Under a gripper, the floor of a folded sheet cover closes the drive bay. It needs a dust seal against the underside of the body's leg at each end. Datum: centre of the cover's floor, on its inner face, x along the gripper, mm.

- Leg: underside 1.3 above the floor, from x = 46 to 68.1. The bay's rounded end cuts into it as far as x = 57.5. One of the two legs also has a slot, 23 wide and open below, from the bay to its end.
- Floor: a cross between the cover's upright panels, 55 wide up to x = 51, then 29 wide up to x = 68.2. Along the panels its last 1.5 curves up, with an inner radius of 1.5. The body's feet fill the corners outside it.
- Two small screws hold the cover, so the seal must push only lightly.
- 800 pieces a year, for dry, dusty halls.

What remains of the leg is an awkward outline, and it differs between the two ends. A narrow strip would need two shapes and careful placing. I cover the whole end of the floor instead, so one piece fits both legs and also bridges the slot.

It begins at x = 46.5, is 55 mm wide to x = 51, and continues as a tongue 29 mm wide to x = 68.2. The inner corners are rounded to 3.3 mm to pass the feet.

The foam is 2 mm thick and is squeezed to 1.3 mm, about a third. Along the panels its last 1.5 mm rides up the bend and is squeezed harder, to some 0.6 mm at the tongue's end. It must reach that far, or dust would pass along the bend into the slot. Very soft polyurethane pushes back with some 5 kPa. Even over the full 750 mm² that is under 4 N, which two small screws hold easily. It is cut from self-adhesive sheet on a steel-rule die and stuck to the cover, so it comes away with it.

CAD program (build123d, mm):

```python
"""Floor gasket. Self-adhesive foam between the cover's floor and one leg of the body, drawn at its free thickness"""

from build123d import *

BODY_L = 140
BODY_W = 60
FOOT_R = 3
END_RECESS = 1.9
WINDOW_X = 46
COVER_T = 1.5
COVER_GAP = 0.3
SIDE_COVER_L = 102
END_COVER_W = 29
OVERLAY_T = 1
FLOOR_GASKET_T = 2
GASKET_MARGIN = 0.5
END_PLAY = 0.1
COVER_X, COVER_Y = BODY_L / 2 - END_RECESS + END_PLAY + COVER_T, BODY_W / 2 - OVERLAY_T  # outer faces


def cover_floor(x, y):
    """The cross between the feet, with arms that reach to x and y."""
    with BuildSketch() as sketch:
        Rectangle(SIDE_COVER_L, 2 * y)
        Rectangle(2 * x, END_COVER_W)
        fillet(sketch.vertices().sort_by_distance((0, 0))[:4], FOOT_R + COVER_GAP)
    return sketch.sketch


with BuildPart() as gasket:
    with BuildSketch():
        add(cover_floor(COVER_X - COVER_T, COVER_Y - COVER_T))
        with Locations((WINDOW_X + GASKET_MARGIN, 0)):
            Rectangle(BODY_L, BODY_W, align=(Align.MIN, Align.CENTER), mode=Mode.INTERSECT)
    extrude(amount=FLOOR_GASKET_T, dir=(0, 0, 1))

result = gasket.part
```
